A lithium iron phosphate cell holds two flat wound cores. This part is the positive electrode of one of them. Heights are from the core's foot; x is along the core from its middle.

- Core: 168 mm long, 32 thick and 190 high, with round ends.
- Wound with it: an anode strip 0.15 mm thick, coated from 1.5 to 188.5 mm high, and two separators of 0.012 mm. The anode must reach at least 1 mm past this part's coating at top and bottom, and be the innermost and outermost turn.
- Store at least 157 Ah, half of the cell's 314. The phosphate coating gives 31.3 Ah per square metre of face.
- Deliver 78.5 A to an aluminium connector whose underside is at 196.05 mm, from x = 26 to 74. It reaches from the core's inner face to 6 mm short of the outer one.
- Electrolyte all round; 2,000,000 a year.

Capacity is coated area, so I fill the core. Foil coated on both faces is 0.19 mm thick; with anode and separators a turn takes 0.364 mm, and 43 turns fit. That is 13.9 m of strip. Coated 184 mm high, from 3 to 187 mm, it stays 1.5 mm inside the anode and holds 13.9 x 0.184 x 2 x 31.3 = 160 Ah.

The foil is only 0.012 mm of aluminium, too thin to carry the current along 13.9 m. So each turn has two bare lugs, 40 mm wide, notched before winding at a pitch that lines them up from x = 26 to 66. The 86 lugs are combed to the core's outer side and folded inwards under the connector as a 20 mm flap. Together they are 1.03 mm thick: 78.5 / 41.3 mm2 = 1.9 A/mm2.

The strip is coated, calendered, notched, wound on a flat mandrel and hot-pressed.

CAD program (build123d, mm):

```python
"""Cathode A. Lithium iron phosphate on aluminium foil; core B has its tabs on the other hand."""

from build123d import *

SHOULDER = 204.5
FILM = 0.1
PATCH_T = 0.3
WALL = 0.7
LID_T = 2
LID_TOP = SHOULDER - PATCH_T - FILM
LID_Z = LID_TOP - LID_T
FLANGE_T = 1.8
LINER_T = 1.6
FLANGE_Z = LID_Z - LINER_T - FLANGE_T
LINK_AL = 1.2
TAB_X, TAB_W, TAB_TOP, TAB_R = 46, 40, 20, 1
CORE_L, CORE_T, CORE_H, LUG_H, TURNS = 168, 32, 190, 1, 43
CATHODE_T = 0.19
ANODE_T = 0.15
SEPARATOR_T = 0.012
AL_FOIL = 0.012
OVERHANG = 1.5  # anode past cathode, separator past anode, at each edge
TURN_T = CATHODE_T + ANODE_T + 2 * SEPARATOR_T
SPACER_T = 0.5
TAPE_T = 0.05
SPACER_Z = FILM + WALL
SLEEVE_Z = SPACER_Z + SPACER_T + FILM
CORE_Z = SLEEVE_Z + TAPE_T


def winding(depth, thickness, turns):
    """Turns on a flat mandrel, in plan; the last lies that deep under the core's face."""
    with BuildSketch() as plan:  # the spiral is drawn as closed turns
        for turn in range(turns):
            for inset, mode in (depth + turn * TURN_T, Mode.ADD), (depth + turn * TURN_T + thickness, Mode.SUBTRACT):
                SlotOverall(CORE_L - 2 * inset, CORE_T - 2 * inset, mode=mode)
    return plan.sketch


hand = 1
depth = ANODE_T + 2 * SEPARATOR_T
thickness = CATHODE_T
turns = TURNS
inset = 2 * OVERHANG
foil = AL_FOIL
link = LINK_AL
tab_x = hand * TAB_X

lugs = [s * ((CORE_T - thickness) / 2 - depth - turn * TURN_T) for turn in range(turns) for s in (1, -1)]
outer, bundle, low, high = lugs[0] + foil / 2, len(lugs) * foil, CORE_H + LUG_H, FLANGE_Z - link - CORE_Z
with BuildPart() as strip:
    extrude(winding(depth, thickness, turns).moved(Location((0, 0, inset))), CORE_H - 2 * inset)
    with BuildSketch(Plane.YZ.offset(tab_x - TAB_W / 2)) as tab:  # lugs that lie on each other are drawn as one
        Polygon((-outer, low), (outer, low), (outer, high), (outer - TAB_TOP, high), (outer - TAB_TOP, high - bundle),
                (outer - bundle, high - bundle), (outer - bundle, low + bundle), (-outer, low + foil), align=None)
        fillet(tab.vertices().group_by(Axis.X)[-2], TAB_R)
        fillet(tab.vertices().group_by(Axis.X)[-1].sort_by(Axis.Y)[-1], TAB_R + bundle)
        with Locations([(y, low) for y in lugs]):
            Rectangle(foil, inset + LUG_H, align=(Align.CENTER, Align.MAX))
    extrude(amount=TAB_W)

result = strip.part
```
